- Carries a 0.9 kg camera under the nose of an underwater vehicle and covers the skin round it.
- x runs forward from the nose datum, so places behind it are negative; y counts from the centre plane.
- Skin: two halves that meet at y = 0 on a round, tapering hull. A 74 mm hole for the camera is centred at x −140, y 0, square to the skin.
- Camera: body 70 mm across, flange 98 mm, three screws M4 on an 86 mm circle.
- The skin offers four M6 threads, square to its surface: x −95, y ±85 and x −205, y ±110.
- Flooded on both sides. Ropes may slide across it.
- Make five a year.

The hull curves in two directions under the nose, and a flat-backed part would rock on it. A powder-printed PA12 shell follows the surface and needs no form tool.

The shell is 4 mm thick and lies 0.3 mm off the skin, so that small errors in the skin don't hold it away. Round the camera a 98 mm boss matches the flange and stands 8 mm above the skin, which gives the flange a flat seat. Its bore is 70.6 mm. Three heat-set M4 inserts take the screws, as threads cut in nylon wear when a camera is changed.

Four countersunk M6 screws hold the cover with their heads flush, so ropes don't catch on them. Its edge stands square to the skin all round, which avoids a thin edge that would chip. Left sharp, the edge's outer corner would stand 4.3 mm above the skin, where a rope can catch and chafe. That corner is therefore rounded to a radius of 3 mm all round, which leaves 1 mm of square edge below it.

The model, in CadQuery:

```python
"""Chin cover. Its edge stands square to the skin all round, and its outer corner is rounded for ropes."""

import math
import cadquery as cq

HULL_PROFILE = [(14, 8), (15, 255), (275, 325), (795, 715), (1365, 480), (2115, 440), (2585, 385), (2845, 130), (2845, 8)]  # Bezier poles: station, radius
NOSE_Z, HULL_TILT = -34, 1  # the hull's axis rises toward the tail
CHIN_EDGE, CHIN_T, CAMERA_X, CAMERA_D = [(-20, -142), (-80, -148), (-150, -180), (-232, -262), (-275, -345)], 4, -140, 70
CHIN_SCREWS = [(-95, 85), (-205, 110)]
CHIN_EDGE_R = 3  # lets a rope slide over the edge
SCREW_CLEARANCE = 6.6  # M6
SIDES = (1, -1)  # port, starboard


def sin(a):
    return math.sin(math.radians(a))


def cos(a):
    return math.cos(math.radians(a))


def tan(a):
    return math.tan(math.radians(a))


def solve(f, a, b):
    """Where f changes sign between a and b."""
    for _ in range(40):
        a, b = (a, (a + b) / 2) if (f(a) > 0) != (f((a + b) / 2) > 0) else ((a + b) / 2, b)
    return a


def steps(a, b, n):
    return [a + (b - a) * k / n for k in range(n + 1)]


def meridian(inset):
    """Station and radius along the hull's profile, inset from the outside."""
    rows = []
    for t in steps(0, 1, 1600):
        poles = [complex(*p) for p in HULL_PROFILE]
        while len(poles) > 2:
            poles = [a + (b - a) * t for a, b in zip(poles, poles[1:])]
        a, b = poles
        p = a + (b - a) * t - 1j * inset * (b - a) / abs(b - a)
        rows.append((p.real, p.imag))
    return rows


HULL_ROWS = meridian(0)


def section(x, z):
    """The hull's radius at x, z, its slope, and the height of z over the hull's axis."""
    station, over = -x * cos(HULL_TILT) + (z - NOSE_Z) * sin(HULL_TILT), x * sin(HULL_TILT) + (z - NOSE_Z) * cos(HULL_TILT)
    k = min(max(sum(s < station for s, _ in HULL_ROWS), 1), len(HULL_ROWS) - 1)
    (s0, r0), (s1, r1) = HULL_ROWS[k - 1], HULL_ROWS[k]
    slope = (r1 - r0) / (s1 - s0)
    return max(r0 + slope * (station - s0), 0), slope, over


def breadth(x, z):
    r, _, over = section(x, z)
    return math.sqrt(max(r * r - over * over, 0))


def crown(x, y):
    """The point of the hull's belly at x, y."""
    middle = NOSE_Z - x * tan(HULL_TILT)
    return cq.Vector(x, y, solve(lambda z: breadth(x, z) - abs(y), middle, middle - 600))


def normal(p):
    r, slope, over = section(p.x, p.z)
    up = over / r
    return cq.Vector(
        slope * cos(HULL_TILT) + up * sin(HULL_TILT),
        p.y / r,
        up * cos(HULL_TILT) - slope * sin(HULL_TILT),
    ).normalized()


def hull(inset):
    points = [(-s, -r) for s, r in meridian(inset)[::64]]
    return (
        cq.Workplane("XZ")
        .spline(points, parameters=steps(0, 1, 25))
        .lineTo(points[-1][0], 0)
        .lineTo(points[0][0], 0)
        .close()
        .revolve(360, (0, 0, 0), (1, 0, 0))
        .rotate((0, 0, 0), (0, 1, 0), HULL_TILT)
        .translate((0, 0, NOSE_Z))
    )


camera_at = crown(CAMERA_X, 0)
CAMERA = cq.Plane(camera_at, cq.Vector(0, 1, 0), normal(camera_at))

# the piece of the hull's skin inside the cover's edge
blank = (
    cq.Workplane("XZ")
    .spline(CHIN_EDGE)
    .lineTo(0, CHIN_EDGE[-1][1])
    .close()
    .extrude(250)
    .mirror("XZ", union=True)
    .intersect(hull(-CHIN_T - 0.3))
)
skin = blank.faces("%REVOLUTION").val().thicken(-CHIN_T - 2)
skin = cq.Solid.makeSolid(skin.Shells()[0])

# the camera's boss, its bore through the cover, and the holes for its heat-set inserts
boss = cq.Workplane(CAMERA).workplane(offset=-12).circle(CAMERA_D / 2 + 14).extrude(20)
bore = cq.Workplane(CAMERA).workplane(offset=-30).circle((CAMERA_D + 0.6) / 2).extrude(100)
inserts = (
    cq.Workplane(CAMERA)
    .workplane(offset=-9)
    .polarArray(CAMERA_D / 2 + 8, 90, 360, 3)
    .circle((4 + 1) / 2)
    .extrude(18)
)

cover = (
    cq.Workplane(obj=skin)
    .faces()
    .sort(lambda f: f.Area())[-1]  # the largest face is the outer one
    .edges()
    .fillet(CHIN_EDGE_R)
    .union(boss)
    .cut(hull(-0.3))
    .cut(bore, clean=False)
    .cut(inserts, clean=False)
)

# countersunk screws, their heads 0.6 below the skin
sink = 2.24 * 6 + 4
for side in SIDES:
    for x, y in CHIN_SCREWS:
        p = crown(x, side * y)
        n = normal(p)
        mouth = p + n * (CHIN_T + 0.9 + 1.4 + 1)
        shank = cq.Solid.makeCylinder(SCREW_CLEARANCE / 2, 10 + 1.4 + 1, mouth, n * -1)
        head = cq.Solid.makeCone(sink / 2 + 1, 1, sink / 2, mouth, n * -1).transformGeometry(cq.Matrix())
        cover = cover.cut(cq.Workplane(obj=shank), clean=False).cut(cq.Workplane(obj=head), clean=False)

result = cover
```
